This lower case carries the eight cells of an 18 kg battery module, slides with them on a shelf, leads air from its front along under the cells, and must not feed a fire; 48,000 a year. From the module's middle at the shelf's front edge (x right, y back, z up), the 173 mm wide cells stand at z 7, every 48 mm from y 40 to 376, between metal end plates that reach y 414 and take M5 screws from below at x 0, y 9 and 407. The 3 mm spacers between the cells have posts at x ±80 to ±84.5, which end just above z 7 and need a rest there too. The shelf's stop, at y 421 and 25 mm high, has slots 18 × 11 mm at x ±45, z 14, to hold the rear down, while a lid with walls 211.7 mm apart grips the side rims by hooks at y 60, 210 and 360, tips at x ±104.9, z 135.2.

The cells need air below them and a firm stop behind, so I mould one trough with its ribs and pegs in PC-ABS V0, which 48,000 a year justifies. Ribs 4.5 mm high lift the stack off the closed floor, and the front end is open for the air. They stand straight over the shelf and are only compressed: 148 N / (16 × 34 × 2 mm²) = 0.14 MPa.

Two 10 mm pegs pass the stop's slots with about 0.5 mm above and below. They are cored to about 2.5 mm walls, like the rest. Six short ribs outside the rear wall meet the stop, and six inside, in line with them, end about 0.3 mm behind the end plate. A push on the module so goes from plate to stop without bending the wall.

The screws' heads sit in wells 4.5 mm deep, so nothing scrapes on the shelf. A bead of 1.3 mm along each rim gives the lid's hooks 0.8 mm to catch. The walls lean 1° to leave the mould.

CAD program (CadQuery, mm):

```python
"""Module tray. A trough with a closed floor, open at its front for the air, with a bead along each rim for the lid's hooks. At its rear, ribs meet the shelf's stop and two pegs pass through it."""

import math
import cadquery as cq

CLEAR = {3: 3.4, 4: 4.5, 5: 5.5, 6: 6.6, 8: 9, 10: 11, 12: 14}  # clearance holes
DRAFT, ROOT_R = 1, 0.8  # of mouldings: walls, ribs and bosses
SHELF_D = 421
MODULE_W = 216
CELL_T = 45
CELLS = 8
CELL_Z = 7
SPACER_T = 3
PAD_GAP = 3.5
SPACER_LIP_W = 14
END_T = 12
END_FRONT = 2
END_WEB, END_PORT_IN = 9, 7  # a web takes each screw
CELL_PITCH = CELL_T + SPACER_T
CELLS_Y = [END_FRONT + END_T + PAD_GAP + CELL_T / 2 + i * CELL_PITCH for i in range(CELLS)]
GAPS_Y = [y + CELL_PITCH / 2 for y in CELLS_Y[:-1]]
STACK_Y = (CELLS_Y[0] + CELLS_Y[-1]) / 2
STACK_L = 2 * (STACK_Y - END_FRONT)
ENDS_Y = [STACK_Y + s * (STACK_L / 2 - END_PORT_IN) for s in (-1, 1)]
WALL, TRAY_W, TRAY_L, TRAY_H, TRAY_BEAD = 2.5, 208.8, 421, 138, 1.3
FLOOR_RIB_X, FLOOR_RIB_L, RIB_T, BEAD_IN = 80, 34, 2, 20
WELL_D, WELL_BOSS_D = 10.6, 14.2  # round the heads of the module's screws
REAR_PEG_X = 45
REAR_PEG_Z = 14
REAR_PEG_D = 10
REAR_PEG_L = 8
BUMPERS_X, BUMPER_Z, BUMPER_H, BUMPER_PLAY = (-60, -30, -15, 15, 30, 60), 12, 14, 0.2  # ribs between the shelf's stop and the rear end plate


def level(z):
    """Sketch in x, y; a positive amount goes up."""
    return cq.Workplane("XY", origin=(0, 0, z))


def front(y):
    """Sketch in x, z; a positive amount comes forward."""
    return cq.Workplane("XZ", origin=(0, y, 0))


def both(a):
    return (-a, a)


def grid(us, vs):
    return [(u, v) for u in us for v in vs]


def span(z, x, y0, y1, r):
    """A rounded rectangle from -x to x and from y0 to y1."""
    sketch = cq.Sketch().rect(2 * x, y1 - y0).vertices().fillet(r)
    return cq.Workplane("XY", origin=(0, (y0 + y1) / 2, z)).placeSketch(sketch)


def edges_at(piece, axis, place):
    """The edges of a piece in the making that lie in one plane across an axis."""
    i = "xyz".index(axis)
    return piece.edges().filter(lambda e: abs(e.Center().toTuple()[i] - place) < 0.01)


def tray_mouth(reach):
    """All that lies before the tray's open end, which leans back by half the draft."""
    lean = math.tan(math.radians(DRAFT / 2))
    return cq.Workplane("YZ").polyline([(-reach, 0), (0, 0), (lean * TRAY_H, TRAY_H), (-reach, TRAY_H)]).close()


REAR_PEGS, TRAY_HEEL = grid(both(REAR_PEG_X), [REAR_PEG_Z]), TRAY_L - TRAY_H * math.tan(math.radians(DRAFT))

x, ports = TRAY_W / 2, grid([0], ENDS_Y)

p = span(TRAY_H, x, -BEAD_IN, TRAY_L, 7).extrude(-TRAY_H, taper=DRAFT)
p = edges_at(p, "z", 0).fillet(WALL + ROOT_R)

# the rear pegs, rounded at their roots
p = p.union(front(TRAY_HEEL).pushPoints(REAR_PEGS).circle(REAR_PEG_D / 2).extrude(TRAY_HEEL - SHELF_D - REAR_PEG_L, taper=DRAFT))
peg_roots = cq.selectors.BoxSelector(
    (-REAR_PEG_X - REAR_PEG_D, TRAY_HEEL - 0.5, REAR_PEG_Z - REAR_PEG_D + 1),
    (REAR_PEG_X + REAR_PEG_D, TRAY_HEEL + 1.5, REAR_PEG_Z + REAR_PEG_D - 1),
    boundingbox=True,
)
p = p.edges(peg_roots).fillet(ROOT_R)
p = edges_at(p, "y", SHELF_D + REAR_PEG_L).chamfer(WALL / 2)
p = p.union(front(TRAY_HEEL).pushPoints(grid(BUMPERS_X, [BUMPER_Z])).rect(RIB_T, BUMPER_H).extrude(TRAY_HEEL - SHELF_D, taper=DRAFT))

# the beads
p = p.union(level(TRAY_H).center(0, TRAY_L / 2).rect(2 * (x + TRAY_BEAD), TRAY_L - 2 * BEAD_IN).extrude(-WALL))
p = edges_at(p, "z", TRAY_H - WALL).filter(lambda e: abs(e.Center().x) <= x).fillet(ROOT_R / 2)

p = p.cut(span(TRAY_H, x - WALL, WALL - BEAD_IN, TRAY_L - WALL, 7 - WALL).extrude(WALL - TRAY_H, taper=DRAFT))

for places, length in ((CELLS_Y, FLOOR_RIB_L), (ENDS_Y, END_WEB)):  # the stack stands on ribs, and air passes between them
    p = p.union(level(WALL).pushPoints(grid(both(FLOOR_RIB_X), places)).rect(RIB_T, length).extrude(CELL_Z - WALL, taper=DRAFT))
p = p.union(level(WALL).pushPoints(grid(both(FLOOR_RIB_X), GAPS_Y)).rect(SPACER_LIP_W, RIB_T).extrude(CELL_Z - WALL, taper=DRAFT))  # under the spacers' posts
rib_y0, rib_y1 = END_FRONT + STACK_L + BUMPER_PLAY, TRAY_HEEL - WALL / 2
p = p.union(
    level(WALL)
    .pushPoints(grid(BUMPERS_X, [(rib_y0 + rib_y1) / 2]))
    .rect(RIB_T, rib_y1 - rib_y0)
    .extrude(BUMPER_Z + BUMPER_H / 2 - WALL, taper=DRAFT)
)
p = p.union(level(WALL).pushPoints(ports).circle(WELL_BOSS_D / 2).extrude(CELL_Z - WALL, taper=DRAFT))
p = edges_at(p, "z", WALL).fillet(ROOT_R)

p = p.cut(tray_mouth(2 * BEAD_IN).extrude(MODULE_W / 2, both=True))

# the wells and holes for the module's screws
p = p.cut(level(0).pushPoints(ports).circle(WELL_D / 2).extrude(CELL_Z - WALL, taper=DRAFT))
p = edges_at(p, "z", CELL_Z - WALL).fillet(ROOT_R / 2)
p = p.cut(level(0).pushPoints(ports).circle(CLEAR[5] / 2).extrude(CELL_Z))

# the pegs are hollow
p = p.cut(
    front(SHELF_D + REAR_PEG_L)
    .pushPoints(REAR_PEGS)
    .circle(REAR_PEG_D / 2 - WALL)
    .extrude(SHELF_D + REAR_PEG_L - TRAY_HEEL, taper=DRAFT)
)

result = p
```
